The roof of a camera quadcopter carries its 870 g battery, 130 x 42 mm in plan, lengthwise over the centre; a pull-up makes that 52 N. From the craft's centre, x sideways and y to the tail, the roof rests on eight 6 mm posts tapped M3, at (±16, -71.5), (±10, -36.5), (±18, 28.5) and (±10, 88.5). Two upright plates, 2.5 mm thick with inner faces 19 mm apart, reach up into it with tabs at y -73 to -68.5 and -44.2 to -40.8. Two 4.5 mm battery leads pass beneath at y = 77, x = 10.4 and 15.8, and a thin video cable at (-9, 63); all need tying to it with 2.5 mm ties. The battery lies on a 2 mm foam pad glued to the roof. Nothing may stand proud under the battery. Propeller blades sweep at this level to 22.6 mm from the centre line at y = ±96.5. Each gram shortens the flight. The yearly need is 2,000.

The posts set the outline: a nose round the front pair, a waist 27.4 mm wide, ears 44 mm across for the posts at x = ±18, and a narrow tail between the blades.

I rout it from 2.5 mm 7075-T6. Between the posts at y = -36.5 and 28.5 it spans 65 mm. Triangular windows save weight there and leave two outer rails, a central spine and diagonals. The thinnest section has 11.3 mm of metal, or 11.8 mm³. With the whole 52 N at mid-span, 845 N mm gives 72 MPa and a sag of about 0.3 mm.

The post holes are countersunk to 6 mm, so the screw heads lie flush. The tab slots have 0.05 mm of play a side and 1.6 mm drilled corners, since a round cutter leaves no square ones. A 5 mm hole at y = 77 lets a tie round the rail beside it, and the long rear window does the same for the video cable. That second tie crosses the roof at y = 63, under the battery, which ends at y = 65; it is 0.9 mm thick and, drawn tight over the 2 mm foam pad, sinks into it flush. The smallest window corners, 0.8 mm, suit a 1.5 mm cutter.

The part in CadQuery (millimetres):

```python
"""Top plate."""

from math import acos, radians, sin, tan
import cadquery as cq

PLATE_T = 2.5
NOSE_POST, TAIL_POST = (16, -71.5), (10, 88.5)
ROOT_INNER, ROOT_OUTER = (10, 36.5), (18, 28.5)  # places of the middle posts; the first is mirrored to the front
FRONT_POST, REAR_POST = (ROOT_INNER[0], -ROOT_INNER[1]), ROOT_OUTER
M3_HOLE = 3.2
M2_HOLE = 2.2
SUNK_HEAD = 6  # DIN 7991 M3
RELIEF = 1.6  # drilled in the corners of tabs and slots
TAB_PLAY = 0.05
TOP_OUTLINE = [(0, -71, 13), (7.5, -73.5, 5), (9.6, -81, 1), (13, -80.5, 4), (18, -77, 6), (21, -69, 3), (15, -62, 2), (15, -43, 2), (16, -41, 2),
               (16, -34, 2), (13.7, -30, 3), (13.7, 20.5, 1.5), (17, 22, 2), (22, 25.5, 3), (22, 31.5, 3), (16, 35, 2), (13, 55, 20),
               (9.7, 69, 2), (14.5, 76, 1.5), (14, 91, 2), (10, 93.5, 2), (6, 91, 1.5), (5.5, 85.5, 2), (0, 83, 3)]
TRUSS = [[(1.5, 2), (9.5, 2), (1.5, 11.5)], [(10, 6.2), (10, 26), (1.7, 16)], [(1.5, 20.5), (9, 29.6), (1.5, 38)]]  # one quarter
NOSE_WINDOW = [(1.7, -64.5, 2), (3.5, -61, 2), (7, -58, 1.2), (8.8, -60.5, 1.2), (7.5, -70, 1.2), (4.3, -70, 1.2)]
TOP_CENTRE_WINDOWS = [[(0, -42.5, 4), (8.8, -46.2), (8.8, -48.5)], [(0, 39.5, 2), (7, 44.5, 2), (5, 65, 2), (0, 68, 2)]]
WINDOW_R = 0.8
VENT_X, VENT_YS, VENT_SIZE, VENT_SLANT = 12, (-62, -57, -52), (3.8, 2), -30
TIE_HOLE, TIE_HOLE_Y, TAIL_HOLE = 5, 77, (6.5, 76)
CAMERA_W = 19  # micro camera standard: 19 wide, M2 side threads, M12 lens
TOP_TABS = ((-73, -68.5), (-44.2, -40.8))


def rounded(points, radius=0):
    """A closed wire along a polygon whose corners are rounded, each by its own radius or the common one."""
    corners = [cq.Vector(p[0], p[1]) for p in points]
    ends, edges = [], []
    for k, (corner, point) in enumerate(zip(corners, points)):
        r = point[2] if len(point) > 2 else radius
        back, on = (corners[k - 1] - corner).normalized(), (corners[(k + 1) % len(corners)] - corner).normalized()
        half = acos(max(-1, back.dot(on))) / 2
        if r and half < radians(89.9):
            ends.append((corner + back * (r / tan(half)), corner + (back + on).normalized() * (r / sin(half) - r), corner + on * (r / tan(half))))
        else:
            ends.append((corner,))
    for here, following in zip(ends, ends[1:] + ends[:1]):
        if len(here) > 1:
            edges.append(cq.Edge.makeThreePointArc(*here))
        edges.append(cq.Edge.makeLine(here[-1], following[0]))
    return cq.Wire.assembleEdges(edges)


def symmetric(half):
    """A whole outline from its half with x >= 0."""
    return half + [(-p[0], *p[1:]) for p in reversed(half) if p[0]]


def pair(x, y):
    return [(x, y), (-x, y)]


def tab_slots(tabs):
    """Corners of the slots that take both side plates' tabs."""
    near, far = CAMERA_W / 2 - TAB_PLAY, CAMERA_W / 2 + PLATE_T + TAB_PLAY
    return [[(s * near, a - TAB_PLAY), (s * far, a - TAB_PLAY), (s * far, b + TAB_PLAY), (s * near, b + TAB_PLAY)] for a, b in tabs for s in (1, -1)]


LONG_POSTS, SHORT_POSTS = pair(*NOSE_POST) + pair(*TAIL_POST), pair(*FRONT_POST) + pair(*REAR_POST)
FRONT_TRUSS = [[(x, -y) for x, y in window] for window in TRUSS]


def mirrored(windows):
    return [rounded([(s * p[0], *p[1:]) for p in window], WINDOW_R) for window in windows for s in (1, -1)]


def prism(wires):
    return cq.Workplane("XY").newObject(wires).toPending().extrude(PLATE_T)


slots = tab_slots(TOP_TABS)
windows = mirrored([*TRUSS, *FRONT_TRUSS, NOSE_WINDOW])
windows += [rounded(symmetric(w), WINDOW_R) for w in TOP_CENTRE_WINDOWS] + [rounded(s) for s in slots]

plate = prism([rounded(symmetric(TOP_OUTLINE))]).cut(prism(windows))

plate = plate.faces(">Z").workplane(origin=(0, 0, PLATE_T))
for side in (1, -1):
    plate = plate.pushPoints([(side * VENT_X, y) for y in VENT_YS]).slot2D(*VENT_SIZE, side * VENT_SLANT).cutThruAll()

result = (
    plate
    .pushPoints([(0, TIE_HOLE_Y)]).hole(TIE_HOLE)
    .pushPoints(sum(slots, [])).hole(RELIEF)
    .pushPoints(pair(*TAIL_HOLE)).hole(M2_HOLE)
    .pushPoints(LONG_POSTS + SHORT_POSTS).cskHole(M3_HOLE, SUNK_HEAD, 90)
)
```
